Every finger and thumb joint of an artificial hand turns on one of these, which makes 5,000 a year. The moving link is up to 10.2 mm wide and has a reamed 3 mm H7 hole. It lies in a fork 14.5 mm wide, whose two bronze bushes have a running bore of 3.05 mm, are 2 mm long and end flush with the fork's outer faces. A blow on a bent finger loads the link with about 1.1 kN across the shaft. The shaft must turn with the link and never wander sideways, yet come out for repair. Neither end may stand more than 1.6 mm out of the fork, since the next finger is close by. There is no sealing, so expect damp and sweat.

Wear should happen only between steel and bronze, so the shaft is pressed into the link and turns in the bushes. At 3.02 mm it is tight in the H7 hole and has 0.03 mm of play in the bronze.

Each end carries 550 N. Between the link's face and the middle of the bush the arm is 1.15 mm, which gives about 230 MPa in bending. Hardened 420 stainless bears that easily, takes a ground surface and, kept greased, resists sweat.

A head of 4.8 × 0.8 mm stops one side. A groove for a 1.9 mm retaining clip stops the other, so the shaft can be pressed out again. Head and groove each start 0.1 mm off the fork, and the tail ends 1.35 mm outside it. All diameters are turned in one chucking, then the shaft is hardened and ground up to its head.

The model, in CadQuery:

```python
"""Pivot shaft."""

import cadquery as cq

LEAD_IN = 0.3
HALF_W = 7.25
SHAFT_D, SHAFT_HEAD, CLIP_GROOVE = 3, (4.8, 0.8), (1.9, 0.55)
PIN_PRESS = 0.02

SHAFT_R, CLIP_AT = (SHAFT_D + PIN_PRESS) / 2, -HALF_W - 0.1
SHAFT_END = CLIP_AT - CLIP_GROOVE[1] - 0.7
SHAFT_PROFILE = [(0, SHAFT_END), (SHAFT_R - LEAD_IN, SHAFT_END), (SHAFT_R, SHAFT_END + LEAD_IN), (SHAFT_R, -CLIP_AT), (SHAFT_HEAD[0] / 2, -CLIP_AT),
                 (SHAFT_HEAD[0] / 2, SHAFT_HEAD[1] - CLIP_AT - 0.4), (SHAFT_HEAD[0] / 2 - 0.4, SHAFT_HEAD[1] - CLIP_AT), (0, SHAFT_HEAD[1] - CLIP_AT)]

shaft = cq.Workplane("XZ").polyline(SHAFT_PROFILE).close().revolve(360, (0, 0), (0, 1))

# DIN 6799 1.9
groove = (
    cq.Workplane("XY", origin=(0, 0, CLIP_AT - CLIP_GROOVE[1]))
    .circle(2)
    .circle(CLIP_GROOVE[0] / 2)
    .extrude(CLIP_GROOVE[1])
)

result = shaft.cut(groove)
```
